Each broad face of a busway housing, 314 mm long, 125 mm wide and 103 mm high overall, needs a cover that lies on two side channels 53 mm high and ties them together against an estimated 1.25 kN pushing them apart in a fault. From the centre of the face, M6 screws pass through it at 46.5 mm to each side and 99 mm each way along, and at 48.5 mm and 147 mm; the outer four also hold a block at each end, 113.6 mm wide, 20 mm long and 22 mm high, whose top is flush with the housing's outer face. Screw heads 2.3 mm high and, on one of the two covers, labels 112 mm wide must sit below that face, where hands and case linings touch it. The yearly need is 400, and full lengths of busway will use the same section.

Full lengths share the section, so it is extruded in aluminium 6063-T6, then sawn, drilled and powder coated.

The housing is 103 mm high over 53 mm channels, which leaves 25 mm for each cover. A flat 3 mm web lies on the channels, and two 2.5 mm walls stand outward from it. They form a trough 22 mm deep, in which the end blocks finish flush and the screw heads and labels are sheltered. The walls are 115 mm apart inside, which gives the blocks 0.7 mm a side for paint and for the spread of the extruded walls. Lips at the foot and top of each wall bring the width to 125 mm.

The fault force pulls straight across the web. Along the line of holes that is 1,250 / (3 x (314 - 4 x 6.6)) = 1.4 MPa, so 3 mm is ample. The eight holes are 6.6 mm, a normal clearance for M6.

CAD program (FreeCAD, mm):

```python
"""Cover."""

import FreeCAD as App
import Part
from FreeCAD import Vector

HOUSING_W, HOUSING_L = 125, 314
HOUSING_H = 103
CHANNEL_H = 53
WEB = 3
COVER_H, COVER_WALL, COVER_LIP = (HOUSING_H - CHANNEL_H) / 2, 2.5, 5
COVER_SCREWS = [(x, y) for x in (-46.5, 46.5) for y in (-99, 99)]
M6_CLEAR = 6.6
BLOCK_D = 20
POST_X = 48.5
BLOCK_Y = (HOUSING_L - BLOCK_D) / 2
BLOCK_BOLTS = [(x, y) for x in (-POST_X, POST_X) for y in (-BLOCK_Y, BLOCK_Y)]


def cover_section():
    edge, inside = HOUSING_W / 2, HOUSING_W / 2 - COVER_LIP
    right = [(edge, 0), (edge, WEB), (inside + COVER_WALL, WEB), (inside + COVER_WALL, COVER_H - WEB),
             (edge, COVER_H - WEB), (edge, COVER_H), (inside, COVER_H), (inside, WEB)]
    left = [(-x, z) for x, z in reversed(right)]
    points = [Vector(x, -HOUSING_L / 2, z) for x, z in right + left]
    return Part.Face(Part.makePolygon(points + points[:1]))


cover = cover_section().extrude(Vector(0, HOUSING_L, 0))

# long top edges of both lips
lip_edges = [e for e in cover.Edges
             if abs(e.CenterOfMass.z - COVER_H) < 0.01 and abs(e.Length - HOUSING_L) < 0.01]
cover = cover.makeFillet(0.8, lip_edges)

holes = [Part.makeCylinder(M6_CLEAR / 2, WEB + 2, Vector(x, y, -1)) for x, y in COVER_SCREWS + BLOCK_BOLTS]
cover = cover.cut(holes)

result = cover
Part.show(result)
```
